An air flow meter stands above a pond aerator's deck, and this part carries it and leads its air down.

Heights count from the deck's top. At the bottom is a PVC union socket, 18.1 mm in bore and 18 mm deep, with its mouth at deck level. At the top is a PVC socket of the same bore, 25 mm deep, with its mouth at 382 mm. Both are made for solvent cement. Nothing else braces it.

Someone turning the meter's knob, 470 mm up, may push with 20 N. Up to 30 L/min of air is sucked through. It stands in sun and rain. We'd accept that a hard knock breaks it, as long as it is cheap to replace. 40 a year.

Both sockets are PVC for cement, so standard PVC pipe of 18 mm outside fits as bought and only needs sawing. The pipe itself costs little, though after a knock its cemented sockets and the meter go with it if all that is cemented together is swapped. That isn't cheap, so the repair has to start from the old pipe: saw it off square 40 mm below the upper socket, and join new pipe to that stub with a cemented 18 mm coupling, cut so that the meter stands as high as before. Then the union is lost, but the upper socket stays, and so does the meter unless the knock broke it too.

The length is 425 mm: 382 mm between the sockets' mouths plus 18 and 25 mm inside them.

The bore is 13 mm. Air at 30 L/min moves through it at under 4 m/s, so it hardly throttles the flow. The 2.5 mm wall is there for bending. At the union's mouth, 20 N × 470 mm is 9.4 N m, and the section modulus of 417 mm³ turns that into 23 MPa. PVC breaks near 50 MPa, so the margin is about two, and a push of some 44 N at the knob would snap the pipe.

CAD program (CadQuery, mm):

```python
"""Mast pipe. It stands upright on z = 0, its lower end, which lies 18 mm below the deck's top."""

import cadquery as cq

PIPE_D = 18
PIPE_BORE = 13
MAST_L = 425

result = cq.Workplane("XY").circle(PIPE_D / 2).circle(PIPE_BORE / 2).extrude(MAST_L)
```
